A robot's arm plugs into its servo by a floating disc coupling. Needed: the half on the arm's side. Datum: the shoulder on the arm's shaft, depths inward from it.

- Shaft: a 12 mm stub, 13.8 mm long, beyond a 15 mm shoulder. A threaded M5 hole crosses the stub at depth 7.5.
- Bearing: its face lies 0.2 mm behind the datum. Only its inner ring, 20.4 mm across, may be touched.
- Disc: acetal, 30 mm across and 5 mm thick, from depth 14.5. Two opposite slots, 6.05 mm wide, start 5.5 mm from the axis. The disc floats 0.5 mm sideways and endways.
- All this turns in a 42 mm bore. A tool reaches in level, from behind, through a 12 mm hole.
- Loads: 6 N m, and an 85 N pull along the axis that must not draw the arm out.
- It must fit the left or the right arm; 300 a year.

Torque and pull can share one fastener. An M5 countersunk screw goes through this hub and the threaded stub. Only its head seats in the hub, since the far hole clears it by 0.25 mm all round: 6 N m makes 1000 N at the stub's 6 mm radius, about 70 MPa in the screw, which steel bears easily. The hub seats on the shaft's shoulder, so the cross holes lie at the same depth. They are countersunk from both sides, and one piece then serves either arm.

The body is 26 mm across, with a 2 mm long nose of 19 mm. When a guest pulls the arm, the nose bears on the bearing's inner ring and nothing else.

Two claws, 6 mm wide and 5 mm high, drive the disc. An 18 mm bore between them leaves 4 mm of claw at a mean radius of 11: 273 N each, about 15 MPa on the acetal. I turn it from free-cutting steel, mill the claws, drill in a jig, and blacken it.

The part in CadQuery (millimetres):

```python
"""Shoulder coupling. The arm's hub, shut in between disc and bearing. The arm's shaft plugs in, and a sunk screw through both carries torque and pull.

z points outward, to the arm; the shoulder on the arm's shaft, from which the brief measures, lies at z = -66.2.
"""

import cadquery as cq

CLEAR = {3: 3.4, 4: 4.5, 5: 5.5, 6: 6.6, 8: 9}  # ISO 273 medium
SUNK = {3: 6.72, 4: 8.96, 5: 11.2}  # ISO 10642 heads
LEAD = 0.5
CHEEK_OUT = 60
HOUSING_SPIGOT = 6
ARM_SHOULDER_D = 19
STUB_D = 12
END_PLAY = 0.2
COUPLING_D, COUPLING_L, COUPLING_NOSE, CLAW_W, CLAW_H, CLAW_BORE = 26, 14, 2, 6, 5, 18
CROSS_SCREW = 73.7
SIDES = (1, -1)  # left, right


BEARING_IN = CHEEK_OUT + HOUSING_SPIGOT  # the inner bearing's face, on which the coupling bears when the arm is pulled
COUPLING_FROM = BEARING_IN + END_PLAY
COUPLING_TO = COUPLING_FROM + COUPLING_L
COUPLING_OUT = (-COUPLING_TO - CLAW_H, [(COUPLING_D, -COUPLING_FROM - COUPLING_NOSE), (ARM_SHOULDER_D, -COUPLING_FROM)])
COUPLING_IN = (-COUPLING_TO - CLAW_H, [(CLAW_BORE, -COUPLING_TO), (STUB_D + 0.03, -COUPLING_FROM)])


def steps(profile, inside=False, lead=LEAD):
    """The (r, z) corners of a stepped outside or bore, with a chamfer on each standing edge."""
    z, rows = profile
    points, way = [], -1 if inside else 1
    for k, (d, end) in enumerate(rows):
        r = d / 2
        first, last = (not 0 <= i < len(rows) or way * (d - rows[i][0]) > 0 for i in (k - 1, k + 1))
        points += [(r - way * lead, z), (r, z + lead)] if first else [(r, z)]
        points += [(r, end - lead), (r - way * lead, end)] if last else [(r, end)]
        z = end
    return points


coupling = (
    cq.Workplane("XZ")
    .polyline(steps(COUPLING_OUT) + steps(COUPLING_IN, True)[::-1])
    .close()
    .revolve(360, (0, 0, 0), (0, 1, 0))
)

# Cuts the rim away, but for two claws on the y axis
claw_gaps = (
    cq.Workplane("XY", origin=(0, 0, -COUPLING_TO - CLAW_H))
    .pushPoints([(s * (CLAW_W + COUPLING_D) / 2, 0) for s in SIDES])
    .rect(COUPLING_D, 2 * COUPLING_D)
    .extrude(CLAW_H)
)
coupling = coupling.cut(claw_gaps)

# Countersunk cross holes, one from each side
for plane, s in (("ZX", 1), ("XZ", -1)):
    side = cq.Workplane(plane, origin=(0, s * COUPLING_D / 2, -CROSS_SCREW))
    coupling = coupling.copyWorkplane(side).cskHole(CLEAR[5], SUNK[5], 90, depth=COUPLING_D / 2)

result = coupling
```
